Please design the cap that a user grips to turn a four-wheel combination lock. Datum: lock axis, z from the lid's face; the cap starts at z = 5.

It sits on a rotor 45.6 mm across and 3 thick, which has four notches at 45°, at z = 5 4.1 wide and inward to radius 19.9, their sides opening upward by 2° each. Two M3 x 8 screws come up through it at y = ±18.5, and a 0.3 spring strip lies between, so you seat at z = 8.3. Four wheels, 14 across and 3.8 wide, stand at x = ±4.2, y = ±8.25, z = 16.3; the user reads and rolls them from above. A central pin, 2.4 across at z = 12.5 and tapering by 1° a side to 2.1 at its tip, rises to z = 20.4 and needs guiding. To change the code the user pushes a small pin against a button at x = 20.6, z = 17.5. A finger pull stands 30 from the axis.

Hands apply 5 N m and pull with 300 N. 3,000 a year.

The cap has thin walls, inner ribs and bosses, so it is a zinc die casting, painted black. It tapers from 50 mm to 45 across and ends at z = 22, where the wheels stand 1.3 mm proud for a fingertip. Eighty grooves give grip.

The side wall is 1.7 mm and the top 1.2. Four windows, 4.2 by 11.2 mm, clear each wheel by 0.2 a side, and a small mark beside each shows the line to read.

Four ribs drop into the rotor's notches and carry the twist. At 5 N m each takes about 58 N, or 7 MPa, so the screws only hold the cap down. Two 6 mm bosses take them, 150 N each at the full pull. A central socket guides the pin.

The screw holes and the 2.5 mm side hole for the code change are drilled after casting.

CAD program (CadQuery, mm):

```python
"""Knob."""

import cadquery as cq

KNOB_Z, KNOB_TOP, KNOB_R, KNOB_TOP_R = 5, 22, 25, 22.5
KNOB_WALL, CEILING = 1.7, 20.8
GRIPS, GRIP_Z, GRIP_AT, GRIP_R = 80, 8.5, 24.35, 0.55
RESET_HOLE, RESET_Z = 2.5, 17.5
WHEEL_X = 4.2
ROW_Y = 8.25
WINDOW = (4.2, 11.2)
WHEELS = [(x, y) for y in (-ROW_Y, ROW_Y) for x in (-WHEEL_X, WHEEL_X)]
TICK = (2.6, 0.5, 0.2)
FLOOR_TOP = 8
KEYS = 4
KEY_AT = 20
KEY_W = 4
KEY_R = 0.6
PILOT_D = 2.4
SOCKET_D = 4.4
SOCKET_Z = 16.5
BUTTON_END = 20.6
SCREW_Y = 18.5
BOSS_D = 6
BOSS_TAP = 7.5
BOSS_DRILL = 11.5
DETENT_T = 0.3


def keys(play=0):
    """The ribs in the knob's rim; with play, their notches in the rotor."""
    length = KNOB_R - KEY_AT
    return (
        cq.Sketch()
        .parray(KEY_AT - play + length / 2, 180 / KEYS, 360, KEYS)
        .rect(length, KEY_W + play)
        .reset()
        .vertices()
        .fillet(KEY_R)
    )


def knob_room():
    """The knob's hollow."""
    slope = (KNOB_R - KNOB_TOP_R) / (KNOB_TOP - KNOB_Z)
    height = CEILING - KNOB_Z
    radius = KNOB_R - KNOB_WALL
    room = cq.Workplane(
        obj=cq.Solid.makeCone(radius, radius - slope * height, height, cq.Vector(0, 0, KNOB_Z))
    )
    bosses = (  # screw bosses
        cq.Workplane("XY", origin=(0, 0, FLOOR_TOP + DETENT_T))
        .pushPoints([(0, SCREW_Y + BOSS_D), (0, -SCREW_Y - BOSS_D)])
        .slot2D(3 * BOSS_D, BOSS_D, 90)
        .extrude(KNOB_TOP - FLOOR_TOP, taper=-1)
    )
    # socket for the central pin
    socket_plane = cq.Workplane("XY", origin=(0, 0, SOCKET_Z))
    pilot = socket_plane.circle(PILOT_D / 2 + 0.04).extrude(KNOB_TOP - SOCKET_Z, taper=1)
    socket = socket_plane.circle(SOCKET_D / 2).extrude(KNOB_TOP - SOCKET_Z, taper=-1).cut(pilot)
    ribs = (
        cq.Workplane("XY", origin=(0, 0, KNOB_Z))
        .placeSketch(keys())
        .extrude(KNOB_TOP - KNOB_Z, taper=-2)
    )
    return (
        room.cut(bosses)
        .cut(socket)
        # upright edges where the bosses meet the wall
        .edges()
        .filter(lambda e: e.BoundingBox().zlen > 10 and abs(e.Center().y) > SCREW_Y + 1.5)
        .fillet(0.5)
        .faces(">Z")
        .edges()
        .fillet(0.3)
        .cut(ribs)
    )


def knob_casting():
    grip = cq.Solid.makeCone(GRIP_R, GRIP_R + 0.25, 9)
    grips = (
        cq.Workplane("XY", origin=(0, 0, GRIP_Z))
        .polarArray(GRIP_AT, 0, 360, GRIPS)
        .eachpoint(lambda loc: grip.moved(loc), True)
    )
    windows = (
        cq.Workplane("XY", origin=(0, 0, CEILING))
        .placeSketch(cq.Sketch().push(WHEELS).rect(*WINDOW).reset().vertices().fillet(0.3))
        .extrude(KNOB_TOP - CEILING, taper=-3)
    )
    ticks = (  # index marks
        cq.Workplane("XY", origin=(0, 0, KNOB_TOP - TICK[2]))
        .pushPoints([(x - WHEEL_X, y) for x, y in WHEELS])
        .box(*TICK, centered=(True, True, False))
    )
    return (
        cq.Workplane(
            obj=cq.Solid.makeCone(KNOB_R, KNOB_TOP_R, KNOB_TOP - KNOB_Z, cq.Vector(0, 0, KNOB_Z))
        )
        .edges(">Z")
        .fillet(0.7)
        .cut(knob_room())
        .cut(grips)
        .cut(windows)
        .cut(ticks)
    )


reset_hole = (
    cq.Workplane("YZ", origin=(BUTTON_END, 0, RESET_Z))
    .circle(RESET_HOLE / 2)
    .extrude(KNOB_R - BUTTON_END)
)
screws = cq.Workplane("XY", origin=(0, 0, FLOOR_TOP + DETENT_T)).pushPoints(
    [(0, -SCREW_Y), (0, SCREW_Y)]
)  # M3

result = (
    knob_casting()
    .cut(reset_hole)
    .cut(screws.circle(1.5).extrude(BOSS_TAP))
    .cut(screws.circle(1.25).extrude(BOSS_DRILL))
)
```
